A small servo turns the butterfly shaft of a two-stroke's carburettor. The two shafts are nominally in line: the servo hangs in a sheet-metal bracket on the engine plate, and the carburettor sits on the engine, which is bolted to that plate. Design what joins the two shafts.

Datum: the shoulder on the servo's output.
- Servo shaft: 6 mm diameter, 6 mm long.
- Carburettor shaft: 6 mm diameter, starting 7 mm from the shoulder.
- Each shaft has a flat 2.5 mm from its axis. The carburettor's flat is 7 mm long.
- The carburettor's seal ring begins 19.4 mm from the shoulder.
- With its screws loose, the servo can shift 0.3 mm each way across its shaft.
- Travel 75°; servo torque 1 N m, 3 N m at peak.
- Engine vibration, petrol and oil.
- It must come apart for servo replacement.
- 200 a year.

One plate carries both servo and engine, so the shafts shake together and no flexible element is needed, provided they are lined up at assembly; a rigid sleeve avoids lost motion at the throttle. The bore has only 0.1 mm of play, and bracket and engine can be further out than that. So the servo's screws stay loose until the sleeve slides and turns freely on both shafts, and are tightened before the set screws. It is turned from 12.7 mm aluminium bar to 12 mm diameter, bored 6.1 mm and parted off at 14 mm.

That length covers all 6 mm of the servo shaft, the 1 mm gap and 7 mm of the carburettor shaft. It still leaves 5.4 mm before the seal ring.

One M3 set screw bears on each flat, 3 mm from each end of the sleeve. The wall is almost 3 mm thick, and each 3 mm long screw grips about five turns of thread in it. Both go in with low-strength threadlocker on clean threads: nothing in the sleeve itself would stop the engine from shaking them loose and letting go of the throttle, and the key can still undo them. After a servo is replaced, the threads are cleaned and locked afresh. Both screws enter from the same side, so one hex key reaches them and the flats line up at assembly. A 0.4 mm chamfer breaks one outer edge.

The model, in CadQuery:

```python
"""Throttle coupling."""

import cadquery as cq

SMALL_SHAFT = 6
COUPLING_D = 12
COUPLING = 14
SCREW_D = 3

# The set screws go in with low-strength threadlocker
coupling_screws = (
    cq.Workplane("YZ")
    .pushPoints([(0, z) for z in (3, COUPLING - 3)])
    .circle(SCREW_D / 2)
    .extrude(COUPLING_D / 2 + 1)
)

coupling = (
    cq.Workplane("XY")
    .circle(COUPLING_D / 2)
    .extrude(COUPLING)
    .faces(">Z")
    .edges()
    .chamfer(0.4)
    .faces(">Z")
    .workplane()
    .hole(SMALL_SHAFT + 0.1)
    .cut(coupling_screws)
)

result = coupling
```
